A hollow clamping table, 1,200 mm square, needs ribs under its top. Loads reach 2,000 kg and may stand near an edge.

Heights are measured down from the table's face, distances from its centre.

- The top's underside is at 25, the table's lower edge at 200.
- Side walls: inner faces at ±574.6.
- The rib stands 175 off centre, between a row of 28 mm bores at 150 and a row of M24 threads at 200. Clamping bolts need the backs of these holes free.
- A hub plate, 580 mm in diameter, lies under the middle with its upper face at 99.
- A fixed hood of 368 mm radius stands inside the table, up to 148. The table turns round it.
- Two 12.7 mm ribs cross this one at ±175 and have the same depth over the hub.

40 a year.

The rib fills the height that its neighbours leave. Over the hub it is 74 mm deep, from the top to the hub plate. Outside the hood it drops to the table's lower edge and is 175 mm deep, which stiffens the outer part of the top. The step begins 340 mm from the centre and slopes to 350, so the hood passes with 16 mm to spare. A 20 mm radius eases the inner corner.

A load at the edge bends the rib most at the hub plate's rim, 231 mm from the middle, where it is only 74 mm deep. There 2,000 kg at 600 mm give 19.6 kN × 369 mm = 7.2 kN m. With a 150 mm strip of the top as its flange, the rib has a section modulus of 32 cm³. It bears 112 MPa if two ribs share the load and 225 MPa if one takes it all; S355 yields at 355 MPa.

At 12.7 mm thick it clears the bores by 4.6 mm and the threads by 6.6 mm. A 6 mm weld all along would run into the bores' backs, so the rib is stitched to the top on both sides: 50 mm in every 100 mm, each stitch midway between two holes. The bolts then keep flat backs.

The crossing ribs are halved into each other. This one has slots 13.7 mm wide and 37.5 mm high, open downwards. They lie over the hub, where the top above and the hub plate below close the weakened section.

S355 plate, plasma-cut. The rib is drawn at the full 1,149.2 mm between the side walls, and one cut longer would not go in, so its length is cut to +0/−2 mm. The profile needs no machining, as the welds fill the gap.

CAD program (build123d, mm):

```python
"""Long rib, lying flat: X runs along it from its middle, Y is up from the table's face, so heights are negative, and Z is its thickness."""

from functools import cache
from math import cos, radians, sin
from build123d import *

T13 = 12.7
T25 = 25.4


def circle_of(count, diameter, start=0):
    return [(diameter / 2 * cos(radians(start + 360 * k / count)), diameter / 2 * sin(radians(start + 360 * k / count))) for k in range(count)]


def mirrored(*points):
    return [(side * x, y) for x, y in points for side in ((-1, 1) if x else (1,))]


RING_H = 68
RECESS = 4
GAP = RING_H - 2 * RECESS
TABLE = dict(teeth=82, race=414, bore=342, land=474, inner=circle_of(24, 368, 7.5), outer=circle_of(24, 455, 7.5), dowel=circle_of(1, 455), access=circle_of(1, 368, 90),
             grease=circle_of(1, 368, 240), tooth_grease=circle_of(1, 492, 135), pinion_way=90, motor_way=90, contacts=0, moving_t=30)
SEAT_TOP = -208
TABLE_HALF = 600
TABLE_H = 200
TOP_T = 25
FACEPLATE_T, HUB_T, TABLE_RIB_T = TABLE["moving_t"], 19, T13  # faceplate and hub are faced from thicker plate
FACEPLATE_TOP = SEAT_TOP + GAP + FACEPLATE_T
HUB_TOP = FACEPLATE_TOP + HUB_T
TABLE_RIB_AT = 175
NOTCH_HALF = 340


def outline(*points, plane=Plane.XY):
    """A polygon; a third number at a corner is its radius."""
    with BuildSketch(plane) as sketch:
        Polygon(*[p[:2] for p in points], align=None)
        for x, y, r in (p for p in points if len(p) == 3):
            fillet(sketch.vertices().sort_by_distance((x, y, 0))[0], r)
    face = sketch.sketch.face()
    return face if face.normal_at().dot(plane.z_dir) > 0 else -face


def symmetric(*right):
    """The corners of a right half, and their mirror image."""
    return [*right, *[(-p[0], *p[1:]) for p in reversed(right)]]


def table_rib(slot):
    """A rib that bridges the gear's hood; slot is where it is halved to cross the other pair."""
    end = TABLE_HALF - T25
    with BuildPart() as part:
        with BuildSketch():
            add(outline(*symmetric((NOTCH_HALF, HUB_TOP, 20), (NOTCH_HALF + 10, -TABLE_H), (end, -TABLE_H), (end, -TOP_T))))
            with Locations(*mirrored((TABLE_RIB_AT, slot))):
                Rectangle(TABLE_RIB_T + 1, -HUB_TOP - TOP_T + 1, mode=Mode.SUBTRACT)
        extrude(amount=TABLE_RIB_T)
    return part.part


@cache
def make_long_rib():
    return table_rib(HUB_TOP)


result = make_long_rib()
```
